- Purpose: hold one side of a 45.8 kg battery module to the post of a 19-inch cabinet. Rails carry the weight.
- Datum: the body's side face, its front face and its mid-height.
- Body: flat side wall, 163 mm high, with M4 threads behind it, 14.5 mm back from the front, at ±20.5 and ±61.5 mm.
- Post: its edge stands 6 mm out from the body. Its M6 holes are 13.55 mm out, at ±38.1 mm.
- Room: 22.5 mm outward; 88.9 mm up and down.
- Load: someone may pull the nearby handle forward with 450 N while the post screws are still in.
- Indoor rooms, −10 to 45 °C.
- Each module has a left and a right side: 8,000 pieces a year.

An angle does this job: one leg lies on the body's side, the other in front of the post. At 8,000 a year a progressive die pays, and it coins the screw seats and folds the 2 mm DC01 in the same run.

- **Same piece left and right.** Holes and slots are symmetrical about mid-height, so the ear is simply turned over. One die serves both sides.
- **Side leg, 22 mm long.** It takes 2 of the 6 mm beside the post. Its four M4 screws are countersunk, so their heads leave the other 4 mm free.
- **Slots, 11 × 7 mm.** An M6 screw can shift 2.5 mm sideways and 0.5 mm up or down, which takes up errors of the posts.
- **Thickness.** If one ear takes the whole 450 N, the fold sees 450 × 12.55 / (163 × 2² / 6) = 52 MPa. DC01 yields from about 140.
- **Outline.** The front leg reaches 22.3 mm out and leaves 3.25 mm of metal beyond the slots.

The part in FreeCAD (millimetres):

```python
"""Rack ear. The right ear, about the middle of its heel; turned over, it is the left one."""

import math

import FreeCAD as App
import Part
from FreeCAD import Vector

WIDTH = 438
HEIGHT = 163
EAR_T = 2
BEND_R = 1.5
CLEARANCE = {4: 4.5, 5: 5.5, 6: 6.6, 8: 9}
SUNK_HEAD_D = 6.6
FRONT_SCREW_Y = 14.5
EAR_SCREW_ZS = [HEIGHT / 2 + 41 * (k - 1.5) for k in range(4)]
RACK_W, RACK_COLUMNS, RACK_HOLE_PITCH = 482.6, 465.1, 76.2
RACK_SLOT = (11, 7)
EAR_LEG, EAR_CORNER_R = 22, 3


def line(a, b):
    return Part.LineSegment(a, b).toShape()


def arc(a, b, c):
    return Part.Arc(a, b, c).toShape()


def bent_section(reach, leg, thickness, radius, z):
    """The section of a sheet with its heel at the origin and its legs along x and y."""
    outer = radius + thickness
    outer_mid = outer - outer * math.sqrt(0.5)
    inner_mid = outer - radius * math.sqrt(0.5)
    return Part.Face(Part.Wire([
        line(Vector(reach, 0, z), Vector(outer, 0, z)),
        arc(Vector(outer, 0, z), Vector(outer_mid, outer_mid, z), Vector(0, outer, z)),
        line(Vector(0, outer, z), Vector(0, leg, z)),
        line(Vector(0, leg, z), Vector(thickness, leg, z)),
        line(Vector(thickness, leg, z), Vector(thickness, outer, z)),
        arc(Vector(thickness, outer, z), Vector(inner_mid, inner_mid, z), Vector(outer, thickness, z)),
        line(Vector(outer, thickness, z), Vector(reach, thickness, z)),
        line(Vector(reach, thickness, z), Vector(reach, 0, z)),
    ]))


def slot(x, z, length, width, depth):
    """A slot along x, cut from y = 0."""
    r = width / 2
    half = length / 2 - r
    return Part.Face(Part.Wire([
        line(Vector(x - half, 0, z - r), Vector(x + half, 0, z - r)),
        arc(Vector(x + half, 0, z - r), Vector(x + half + r, 0, z), Vector(x + half, 0, z + r)),
        line(Vector(x + half, 0, z + r), Vector(x - half, 0, z + r)),
        arc(Vector(x - half, 0, z + r), Vector(x - half - r, 0, z), Vector(x - half, 0, z - r)),
    ])).extrude(Vector(0, depth, 0))


reach = (RACK_W - WIDTH) / 2
ear = bent_section(reach, EAR_LEG, EAR_T, BEND_R, -HEIGHT / 2).extrude(Vector(0, 0, HEIGHT))
corners = [
    e for e in ear.Edges
    if abs(abs(e.CenterOfMass.z) - HEIGHT / 2) < 1e-4
    and (abs(e.CenterOfMass.x - reach) < 1e-4 or abs(e.CenterOfMass.y - EAR_LEG) < 1e-4)
]
ear = ear.makeFillet(EAR_CORNER_R, corners)

for z in (-RACK_HOLE_PITCH / 2, RACK_HOLE_PITCH / 2):
    ear = ear.cut(slot((RACK_COLUMNS - WIDTH) / 2, z, *RACK_SLOT, EAR_T))

hole_r, head_r = CLEARANCE[4] / 2, SUNK_HEAD_D / 2
sink = head_r - hole_r  # 90 degree countersink
for screw_z in EAR_SCREW_ZS:
    z = screw_z - HEIGHT / 2
    ear = ear.cut(Part.makeCylinder(hole_r, EAR_T, Vector(0, FRONT_SCREW_Y, z), Vector(1, 0, 0)))
    ear = ear.cut(Part.makeCone(hole_r, head_r, sink, Vector(EAR_T - sink, FRONT_SCREW_Y, z), Vector(1, 0, 0)))

result = ear
Part.show(result)
```
